Design the charging panel at the back of an indoor robot. Datum: the robot's middle line, the top of its base, and the vertical plane of the contacts' seat.

- Carries two metal charge strips, 80 x 12 x 3 mm, centred 20 mm left of the middle, 16 and 40 mm up. Each has M3 threads 30 mm either side of its centre and, 15 mm right of it, a stud with an 8 mm spacer. 28.4 V, 8 A.
- Two infrared receivers, 7.8 mm in diameter, 28 mm up, 18 mm either side of the strips' centre.
- A snap-in rocker switch (cut-out 19.2 x 13 mm, 1.6 mm panel, stands 5 mm proud) and a charge socket with an M8 thread, both 44 mm right of the middle, 40 and 16 mm up. Neither dock nor wall may touch them.
- Base: 4.5 mm holes 31 mm inward of the plane, 20 mm either side; flat only to 15 mm inward of it, and to 20 mm near the opening's sides.
- Opening in the shell: 138 mm wide, 57 mm high.
- The robot docks at 0.05 m/s. 100 a year.

Live strips, a snap-in switch and a sunk socket in one small panel ask for an insulator with detail on both faces. At 100 a year a mould would not pay, so the block is powder printed in PA12.

It is a box of 136 x 56 x 38 mm with 3 mm walls, open toward the robot so that every nut and lead can be reached before it goes in. It clears the shell's opening by 1 mm at each side and at the top.

Switch and socket lie in a recess 8 mm deep, so the 5 mm rocker stays 3 mm behind the contact plane. The recess floor is 3 mm thick, thinned to 1.6 mm round the switch for its catches. The stud holes are 8.8 mm, so the spacers bear on the brass and not on plastic.

Two 10 mm posts take tapping screws from below. The underside is relieved by 0.6 mm over its outer 23 mm, so the block stands on the base's flat and clears its rounded edge.

The part in build123d (millimetres):

```python
"""Contact block. Insulates the charge strips, and holds the dock's two receivers, the main switch and the charge socket.

Drawn where it sits in the robot: x points out of the robot's back, y to its right, and z up from the floor.
The robot's middle is y = 0, the top of its base (the band) z = 110, and the plane of the contacts' seat x = 275."""

from build123d import *

WALL = 3
BAND_Z = (18, 110)
BAND_RELIEF = 0.6  # what stands on the band clears its rounded edge
CONTACT_X = (237, 275)
CONTACT_W = 136
CONTACT_TOP = 166
STRIP_Y = -20
STRIP_Z = (126, 150)
STUD_Y = 15
STUD_SPACER = (4.2, 8, 5)
SWITCH_AT = (44, 150)
SWITCH_CUT = (19.4, 13)
SWITCH_PANEL = 1.6
JACK_AT = (44, 126)
RECESS_Y, RECESS_Z, RECESS = (29, 59), (117, 160), 8  # switch and socket lie in a recess, where neither dock nor wall can reach them
RECEIVERS = [(STRIP_Y + y, sum(STRIP_Z) / 2) for y in (-18, 18)]
RECEIVER_D = 8
CLEARANCE = {2: 2.4, 2.5: 2.9, 3: 3.4, 4: 4.5, 5: 5.5, 6: 6.6, 8: 9}
MIN_Z, MAX_Z = (Align.CENTER, Align.CENTER, Align.MIN), (Align.CENTER, Align.CENTER, Align.MAX)
SIDES = (-1, 1)
FLIP = Rot(180, 0, 0)


def frame(origin, z, x=None):
    """A place whose z axis points along z."""
    return Location(Plane(origin, x_dir=x, z_dir=z))


def at_height(points, z):
    return [Pos(x, y, z) for x, y in points]


def drill(places, diameter, depth, above=0):
    """Holes that go down from each place, in the part that is being built."""
    with Locations(*[place * Pos(0, 0, above) for place in places]):
        Cylinder(diameter / 2, depth + above, align=MAX_Z, mode=Mode.SUBTRACT)


def post(places, diameter, height):
    with Locations(*places):
        Cylinder(diameter / 2, height, align=MIN_Z)


def block(x, y, z, mode=Mode.ADD):
    """A box between limits."""
    with Locations((min(x), min(y), min(z))):
        Box(abs(x[1] - x[0]), abs(y[1] - y[0]), abs(z[1] - z[0]), align=Align.MIN, mode=mode)


CONTACT_SCREWS = [(CONTACT_X[0] + 7, side * 20) for side in SIDES]
STRIP_SCREWS = [(STRIP_Y + y, z) for z in STRIP_Z for y in (-30, 30)]
STRIP_STUDS = [(STRIP_Y + STUD_Y, z) for z in STRIP_Z]


def on_contact_face(y, z, depth=0):
    return frame((CONTACT_X[1] - depth, y, z), (1, 0, 0), (0, 1, 0))


back, floor = CONTACT_X[1], CONTACT_X[1] - RECESS
with BuildPart() as box:
    block(CONTACT_X, (-CONTACT_W / 2, CONTACT_W / 2), (BAND_Z[1], CONTACT_TOP))
    fillet(box.edges().filter_by(Axis.X).group_by(Axis.Z)[-1], 2)
    block((CONTACT_X[0], back - WALL), (WALL - CONTACT_W / 2, CONTACT_W / 2 - WALL), (BAND_Z[1] + WALL, CONTACT_TOP - WALL), Mode.SUBTRACT)
    block((floor - WALL, back), (RECESS_Y[0] - WALL, CONTACT_W / 2 - WALL), (BAND_Z[1] + WALL, CONTACT_TOP - WALL))
    block((floor, back), RECESS_Y, RECESS_Z, Mode.SUBTRACT)
    block((CONTACT_X[0] + 15, back), (-CONTACT_W, CONTACT_W), (BAND_Z[1], BAND_Z[1] + BAND_RELIEF), Mode.SUBTRACT)
    post(at_height(CONTACT_SCREWS, BAND_Z[1]), 10, 11)
    drill([place * FLIP for place in at_height(CONTACT_SCREWS, BAND_Z[1])], 3.1, 11)
    drill([on_contact_face(*at) for at in STRIP_SCREWS], CLEARANCE[3], WALL)
    drill([on_contact_face(*at) for at in STRIP_STUDS], STUD_SPACER[1] + 0.8, WALL)
    drill([on_contact_face(*at) for at in RECEIVERS], RECEIVER_D, WALL)
    drill([on_contact_face(*JACK_AT, RECESS)], 8.2, WALL)
    with Locations(on_contact_face(*SWITCH_AT, RECESS)):
        Box(*SWITCH_CUT, 2 * WALL, mode=Mode.SUBTRACT)
    with Locations(on_contact_face(*SWITCH_AT, RECESS + SWITCH_PANEL)):
        Box(SWITCH_CUT[0] + 6, SWITCH_CUT[1] + 4, WALL, align=MAX_Z, mode=Mode.SUBTRACT)  # thins the wall for the switch's catches

result = box.part
```
